On the turret of a welding robot, a post carries the wire spool, and beside the spool an arm guides the wire conduit. This plate ties that arm to the post, so that it can't turn about the spindle and unwind wire.

Zero is the spindle's axis, x forward, z up, mm. Behind the plate is the post, 56 wide and 12 thick, x ±28, up to z 46. In front is the conduit arm, 5 thick. One M12 holds spindle, arm, plate and post together at zero. The arm has M6 holes at x ±36, z 0, and at x 0, z 36; the post has the last one too.

The spool side weighs 18 kg, 130 mm out from the plate. Allow 100 N of conduit pull, 200 mm from the spindle. Workshop air; 400 a year.

The arm's pull makes 100 N × 0.2 m = 20 N m about the spindle, and one M12 alone might let it slip. Of the three M6, only the one at z 36 reaches the post. It can take the whole pull at 20 / 0.036 = 556 N, which is little.

The other two, at x ±36, tie the arm to the plate and lie outside the 56 mm post. That is what the plate is for: it reaches past the post on both sides and gives those screws steel to bear on. Their heads sit behind it, 3 mm clear of the post's edges. The one at z 36 goes right through arm, plate and post and locks them together.

A flat piece of 5 mm S235, 121 × 96 mm with R3 corners, does it, laser-cut with every hole and powder coated. It also has two spare 6.6 mm holes at x ±38, z −32.

The part in CadQuery (millimetres):

```python
"""Spool plate, drawn flat: x is the brief's x and y its z, with the spindle's axis at (-66, 422). The arm lies on the face z = 0, the post on z = 5."""

import cadquery as cq

METRIC = {6: 6.6, 12: 13.5}     # clearance holes

SPOOL_X = -66
SPOOL_Z = 422
SPOOL_PLATE, SPOOL_PLATE_THICK = (-136, -15, 376, 472), 5
SPOOL_BOLT_R, SPOOL_SPARE_HOLES = 36, [(-38, -32), (38, -32)]
SPOOL_PLATE_SCREW = (0, SPOOL_BOLT_R)
CONDUIT_ARM_SCREWS = [(SPOOL_BOLT_R, 0), (-SPOOL_BOLT_R, 0)]

x0, x1, y0, y1 = SPOOL_PLATE

result = (
    cq.Workplane("XY")
    .box(x1 - x0, y1 - y0, SPOOL_PLATE_THICK, centered=False)
    .translate((x0, y0, 0))
    .edges("|Z")
    .fillet(3)
    .faces(">Z")
    .workplane(origin=(SPOOL_X, SPOOL_Z, SPOOL_PLATE_THICK))
    .hole(METRIC[12])
    .pushPoints([SPOOL_PLATE_SCREW, *CONDUIT_ARM_SCREWS, *SPOOL_SPARE_HOLES])
    .hole(METRIC[6])
)
```
